On a robotic mower the outer body floats, while the hood above it is fixed to an inner lid. The slit between them gives a view of the lid. On the right side a dark screen must close that view.

Datum: the lid's flat deck, at the front screw hole's station; x runs outward from the mower's middle plane, y to the rear.

- Deck pilot holes for 2.9 mm thread-forming screws: (87, 0) and (88, 44).
- View to close: y = -22 to 70.
- At y = 64 the lid steps up 44 mm from the deck, as far out as x = 99.
- The hood's inner face is 30 mm above the deck at (85, -22), 32 mm at (99, 6) and 53 mm at (103, 70). The hood is set down afterwards and must not touch the screen.
- The moving body needs everything beyond x = 115.
- No load but its own weight, rain and a hose jet.
- Full sun; it must stay dark. 20,000 a year.

This is a screen with a foot, moulded in black ASA, which keeps its colour in sunlight without paint.

The wall follows a bent line from (85, -22) through a rounded corner near (99, 6) to (103, 70). It stays 12 mm inboard of the room that the moving body needs. Its top edge follows the hood's curve 1.5 mm below the inner face, so the hood goes on without touching and the remaining gap is hard to see. The wall is therefore about 30 mm high in front and 50 mm behind.

It is 2.8 mm thick at the deck and thins upward by 0.6° a side, which lets it leave the mould.

A foot 2.5 mm thick reaches inward from the wall to x = 81 and has two 3.3 mm holes over the pilots. It ends at y = 58, ahead of the lid's step; the wall runs on outside the step. Being inboard, foot and screws are hidden behind the wall.

CAD program (FreeCAD, mm):

```python
"""Right trim. The origin lies on the ground under the middle of the rear axle, and the nose points to -y: the deck is at z = 222 and the front screw hole at y = -228.
The part is drawn for the left side, at +x, and mirrored to the right, at -x."""

import math
import FreeCAD as App
import Part
from FreeCAD import Vector

CLEAR3 = 3.3
WALL = 3  # structural mouldings
SKIN = 2.5  # covers
HOOD_ROWS = [(-475, 115, 3, 62, 0.5), (-440, 141.5, 3.5, 68, 0.6), (-405, 167, 4, 69, 0.59), (-345, 211, 5, 72, 0.61), (-280, 254, 6, 78, 0.68), (-230, 270, 7, 88, 0.67),
             (-185, 280, 7, 105, 0.8), (-140, 288, 7, 111, 0.78), (-60, 299, 8, 115, 0.6), (20, 307, 6, 118, 0.5), (80, 311, 5, 118, 0.5)]
HOOD_BLEND = 7  # of the shoulder
TRIM_LINE = [(85, -250), (99, -222), (103, -158)]  # dark trim in the slit between hood and body
TRIM_FOOT, TRIM_SCREWS = 81, [(87, -228), (88, -184)]
LID_DECK = 222


def outline(corners, z=0, grow=0):
    """A closed wire through corners (x, y, radius), moved outward by grow."""
    points = [Vector(c[0], c[1], z) for c in corners]
    turn = math.copysign(1, sum(a.x * b.y - b.x * a.y for a, b in zip(points, points[1:] + points[:1])))
    runs = []
    for k, corner in enumerate(corners):
        come = (points[k] - points[k - 1]).normalize()
        go = (points[(k + 1) % len(points)] - points[k]).normalize()
        bend = math.atan2(come.cross(go).z, come.dot(go))
        out = Vector(come.y + go.y, -come.x - go.x, 0).normalize() * turn
        convex = math.copysign(1, bend * turn)
        at = points[k] + out * (grow / math.cos(bend / 2))
        if len(corner) > 2 and corner[2]:
            radius = max(corner[2] + convex * grow, 0.4)
            leg = radius * math.tan(abs(bend) / 2)
            runs.append((at - come * leg, at - out * (convex * radius * (1 / math.cos(bend / 2) - 1)), at + go * leg))
        else:
            runs.append((at,))
    edges = []
    for run, following in zip(runs, runs[1:] + runs[:1]):
        if len(run) > 1:
            edges.append(Part.Arc(*run).toShape())
        edges.append(Part.LineSegment(run[-1], following[0]).toShape())
    return Part.Wire(edges)


def lean(height, draft):
    return abs(height) * math.tan(math.radians(draft))


def prism(corners, z0, z1, draft=0):
    """The outline at z0, extruded to z1; it narrows on the way by the draft."""
    if not draft:
        return Part.Face(outline(corners, z0)).extrude(Vector(0, 0, z1 - z0))
    return Part.makeLoft([outline(corners, z0), outline(corners, z1, -lean(z1 - z0, draft))], True, True)


def hood_z(x, y):
    """Height of the hood's outer face."""
    rows = HOOD_ROWS
    k = max([0] + [i for i in range(len(rows) - 1) if rows[i][0] <= y])
    step, t = rows[k + 1][0] - rows[k][0], (y - rows[k][0]) / (rows[k + 1][0] - rows[k][0])
    rate = lambda i, j: (rows[min(i + 1, len(rows) - 1)][j] - rows[max(i - 1, 0)][j]) / (rows[min(i + 1, len(rows) - 1)][0] - rows[max(i - 1, 0)][0])
    top, crown, shoulder, slope = ((1 - t) ** 2 * ((1 + 2 * t) * rows[k][j] + t * step * rate(k, j)) + t * t * ((3 - 2 * t) * rows[k + 1][j] + (t - 1) * step * rate(k + 1, j)) for j in (1, 2, 3, 4))
    ramp = lambda u: (u + math.hypot(u, HOOD_BLEND)) / 2
    return top - crown * (x / shoulder) ** 2 - slope * (ramp(x - shoulder) + ramp(-x - shoulder) - 2 * ramp(-shoulder))


def hood_face():
    xs = [float(x) for x in range(-168, 169, 12)]
    rows = []
    for y in range(-472, 81, 23):
        curve = Part.BSplineCurve()
        curve.interpolate(Points=[Vector(x, y, hood_z(x, y)) for x in xs], Parameters=xs)
        rows.append(Part.Wire([curve.toShape()]))
    return Part.makeLoft(rows, False, False, False, 8).Faces[0]


def hood_slab(below, thick):
    """A layer under the hood's outer face."""
    return hood_face().translated(Vector(0, 0, -below)).extrude(Vector(0, 0, -thick))


def make_left_trim():
    front, bend, rear = TRIM_LINE
    trim = prism([front, (*bend, 30), rear, (rear[0] - 2.8, rear[1]), (bend[0] - 2.8, bend[1] + 0.6, 27), (front[0] - 2.5, front[1] + 1.3)], LID_DECK, 280, 0.6)
    trim = trim.common(hood_slab(WALL + 1.5, 100))
    foot = prism([(front[0] - 1, front[1] + 1.5), (bend[0] - 1.2, bend[1], 29), (rear[0] - 2, rear[1] - 12), (TRIM_FOOT, rear[1] - 12, 2), (TRIM_FOOT, front[1] + 6, 2)], LID_DECK, LID_DECK + SKIN)
    trim = trim.fuse(foot).removeSplitter()
    holes = [Part.makeCylinder(CLEAR3 / 2, SKIN, Vector(x, y, LID_DECK)) for x, y in TRIM_SCREWS]
    return trim.cut(holes)


result = make_left_trim().mirror(Vector(0, 0, 0), Vector(1, 0, 0))
Part.show(result)
```
